Design the lower half of a splash-proof box for the radio receiver of a model crawler that drives through mud and puddles. The datum is the box's centre on the deck it stands on; x is forward, y left.

- Receiver: 23 x 15 x 11 mm, 8 g, centred, plugs upward.
- Deck: two 3.2 mm holes at (10.5, -11) and (-10.5, 11), reached from below; their M3 screws reach 7.5 mm above the deck.
- Lid: its rim lies 19 mm above the deck. It has a recess 27.2 x 38.2 mm, 1.5 mm deep, and one M3 screw from above at (10.5, -11), whose tip reaches 7 mm below the rim.
- Leads: three flat leads leave to the left just under the lid, within x = -7.7 to 8.3, through a foam seal.
- Room, from the centre: 19.3 mm ahead and 17 mm behind; a switch stands at y = 20.5.
- 4,000 a year.

The lid and deck share a screw position at (10.5, -11), so one tall boss there serves both. It is cored right through by two pins that meet, and takes thread-forming screws from both ends. A short boss takes the other deck screw.

The box is moulded in PA6-GF30, 29 x 40 mm at the rim, with a 2 mm floor and walls of about 2 mm. The receiver has about 0.7 mm to spare at each end, and the two bosses stand just beside its long sides.

A tongue 1.5 mm high, set in 1 mm from the outside, enters the lid's recess. It locates the lid and gives splashes a step to climb. The left wall has a notch 18.4 mm wide at its foot and 4 mm deep. The leads lie in it on foam and the lid presses them down, so they can be fitted with their plugs on. The walls have 1 degree of draft.

CAD program (FreeCAD, mm):

```python
"""Receiver box. A tongue on its rim locates the lid. Two bosses take the screws from the deck, and the tall one, which is cored through, also the lid's."""

import math
import FreeCAD as App
import Part
from FreeCAD import Vector

SIDES = (-1, 1)
DRAFT, PIN_DRAFT, WALL = 1, 0.6, 2.5
PILOT = 2.5
TRAY_Z = 133.5
DECK_Z = TRAY_Z + WALL
BOX_L = 29
BOX_W = 40
BOX_SEAM = 155
LID_SCREW = (10.5, -11)
BOX_WALL = 2
BOX_TONGUE = 1.5
BOX_PILOT = 8.5
NOTCH_HALF = 9.2
NOTCH_DEPTH = 4
Z = Vector(0, 0, 1)


def taper(length, draft):
    """How far a drafted wall moves in over a length."""
    return length * math.tan(math.radians(draft))


def stud(at, way, d, length, draft=0):
    """A round pin that narrows along its way by the draft."""
    return Part.makeCone(d / 2, d / 2 - taper(length, draft), length, at, way)


def pilot(at, way, depth, d=PILOT):
    """A cored hole for a thread-forming screw."""
    return stud(at - way * 0.3, way, d + 0.06, depth + 0.3, PIN_DRAFT)


BOX_FEET = [(s * LID_SCREW[0], s * LID_SCREW[1]) for s in SIDES]


def box_outline(inset, z):
    r = 3.5 - inset
    x, y = BOX_L / 2 - inset - r, BOX_W / 2 - inset - r
    centres = [(x, y), (-x, y), (-x, -y), (x, -y)]
    arcs = [Part.makeCircle(r, Vector(cx, cy, z), Z, 90 * i, 90 * i + 90) for i, (cx, cy) in enumerate(centres)]
    edges = []
    for arc, following in zip(arcs, arcs[1:] + arcs[:1]):
        start = arc.valueAt(arc.LastParameter)
        end = following.valueAt(following.FirstParameter)
        edges += [arc, Part.LineSegment(start, end).toShape()]
    return Part.Wire(edges)


def box_prism(inset, z, height):
    """The box's outline, extruded so that it narrows away from z by the draft."""
    far = box_outline(inset + taper(abs(height), DRAFT), z + height)
    return Part.makeLoft([box_outline(inset, z), far], True, True)


def lead_notch(z, above=0):
    """The way for the leads, down from the box's rim"""
    y = BOX_W / 2 + 1
    low, high = z - NOTCH_DEPTH, z + above
    half = NOTCH_HALF + 0.075 * (NOTCH_DEPTH + above)
    corners = [
        Vector(NOTCH_HALF, y, low),
        Vector(half, y, high),
        Vector(-half, y, high),
        Vector(-NOTCH_HALF, y, low),
    ]
    notch = Part.Face(Part.makePolygon(corners + corners[:1])).extrude(Vector(0, -4, 0))
    bottom = [
        e for e in notch.Edges
        if e.CenterOfMass.z < low + 0.01 and abs(e.CenterOfMass.x) > NOTCH_HALF - 0.01
    ]
    return notch.makeFillet(1.5, bottom)


height = BOX_SEAM - DECK_Z
rim = height + BOX_TONGUE

box = box_prism(0, height, -height)
box = box.fuse(box_prism(BOX_WALL / 2, height, BOX_TONGUE)).removeSplitter()

tall_boss = stud(Vector(*LID_SCREW, rim), -Z, 6, rim - BOX_WALL, -DRAFT)
box = box.cut(box_prism(BOX_WALL, rim, BOX_WALL - rim).cut(tall_boss))
box = box.fuse(stud(Vector(*BOX_FEET[0], BOX_WALL), Z, 6.4, 8, DRAFT)).removeSplitter()

box = box.cut(lead_notch(height, BOX_TONGUE))
box = box.cut(pilot(Vector(*LID_SCREW, rim), -Z, rim - BOX_PILOT))
for place in BOX_FEET:
    box = box.cut(pilot(Vector(*place, 0), Z, BOX_PILOT))

result = box.removeSplitter()
Part.show(result)
```
